A glass code disc has to be fixed to the rear of a motor shaft, and set to the right angle while the sensor is already working.

Datum: the shaft's end, z = 0, rearward positive.
- Shaft: 1:5 cone, 9 mm across at z = -7 and 7.6 mm at the end, with an M3 thread in it.
- Disc: glass, 30 mm outside, 12.5 mm bore, 1 mm thick, front face at z = 0.5. It is centred under a microscope and glued; its track must run true within 0.01 mm.
- Light source in front of the disc, from 9.5 mm off the axis outward.
- Sensor board, z = 3.5 to 4.7, with a 9 mm hole; a spanner and a screwdriver must reach the hub from behind it.
- Cover's roof at z = 9.5, screw head 1.7 mm high.
- Up to 4500 rpm, warming by 60 K.
- 10,000 a year.

Stainless 430 grows nearly as glass does. Over the 17 mm flange and 60 K they differ by about 0.001 mm, where aluminium would differ by 0.014 mm and strain the glue.

A cone centres without play. The bore matches the shaft's 1:5 taper, and its floor stays 0.5 mm off the shaft's end, so the M3 screw can draw the hub tight. Until then it turns freely.

The disc rests on a flange 17 mm across and 1.5 mm thick, which passes the light source with 1 mm to spare. The 12 mm collar inside the disc leaves 0.25 mm all round for centring.

An 8 mm neck goes through the board's hole with 0.5 mm of clearance and ends at z = 6.5. Flats 7 mm apart on its last 3 mm show 1.8 mm behind the board, enough for a tube spanner.

It is turned from bar, with cone and disc seat in one chucking so that they run true to each other; the flats are milled.

The part in FreeCAD (millimetres):

```python
"""Encoder hub. Its front end is at z = 0, which is z = -6 from the shaft's end; rearward is positive.

A name that ends in _AT is a distance behind the motor's mounting face, from which the shaft's end lies at 147.
"""

import FreeCAD as App
import Part
from FreeCAD import Vector

BREAK = 0.3  # chamfer of small edges
M3 = dict(d=3, pitch=0.5, drill=2.5, clear=3.5, pan=5.6, pan_h=2.4, cap=5.5, key=2.5)
TAIL_D, TAIL_TAPER = 9, 1 / 5  # the cone centres the encoder's hub without play
TAIL_AT = 140
SHAFT_END_AT = 147
CODE_DISC_AT = 147.5
DISC_HUB_D, DISC_HUB_FLANGE_D, DISC_HUB_FLANGE_T = 12, 17, 1.5
DISC_HUB_AT = 141
DISC_HUB_L, DISC_HUB_NECK_L = 12.5, 4
DISC_HUB_NECK_D, DISC_HUB_FLATS, DISC_HUB_FLATS_L = 8, 7, 3  # behind the board, for the spanner that sets the disc to the rotor's poles
DISC_HUB_DRAW = 0.5  # its floor stays off the shaft's end, so that the screw draws it onto the cone


def section(profile):
    """Half the section of a round feature, from its corners (diameter, z)."""
    points = [Vector(d / 2, 0, z) for d, z in profile]
    return Part.Face(Part.makePolygon(points + points[:1]))


def cone_d(z):
    return TAIL_D - (z - TAIL_AT) * TAIL_TAPER


DISC_HUB_DEEP = SHAFT_END_AT + DISC_HUB_DRAW - DISC_HUB_AT
DISC_SEAT = CODE_DISC_AT - DISC_HUB_AT
DISC_HUB_NECK = DISC_HUB_L - DISC_HUB_NECK_L
DISC_HUB_OUTSIDE = [
    (DISC_HUB_D - 2 * BREAK, 0), (DISC_HUB_D, BREAK), (DISC_HUB_D, DISC_SEAT - DISC_HUB_FLANGE_T), (DISC_HUB_FLANGE_D, DISC_SEAT - DISC_HUB_FLANGE_T),
    (DISC_HUB_FLANGE_D, DISC_SEAT), (DISC_HUB_D, DISC_SEAT), (DISC_HUB_D, DISC_HUB_NECK - BREAK), (DISC_HUB_D - 2 * BREAK, DISC_HUB_NECK),
    (DISC_HUB_NECK_D, DISC_HUB_NECK), (DISC_HUB_NECK_D, DISC_HUB_L - BREAK), (DISC_HUB_NECK_D - 2 * BREAK, DISC_HUB_L),
]
DISC_HUB_INSIDE = [
    (M3["clear"], DISC_HUB_L), (M3["clear"], DISC_HUB_DEEP), (cone_d(DISC_HUB_AT + DISC_HUB_DEEP), DISC_HUB_DEEP),
    (cone_d(DISC_HUB_AT + BREAK), BREAK), (cone_d(DISC_HUB_AT + BREAK) + 2 * BREAK, 0),
]

hub = section(DISC_HUB_OUTSIDE + DISC_HUB_INSIDE).revolve(Vector(0, 0, 0), Vector(0, 0, 1), 360)
for y in (-DISC_HUB_D / 2, DISC_HUB_FLATS / 2):
    hub = hub.cut(Part.makeBox(
        DISC_HUB_D, (DISC_HUB_D - DISC_HUB_FLATS) / 2, DISC_HUB_FLATS_L,
        Vector(-DISC_HUB_D / 2, y, DISC_HUB_L - DISC_HUB_FLATS_L),
    ))

result = hub
Part.show(result)
```
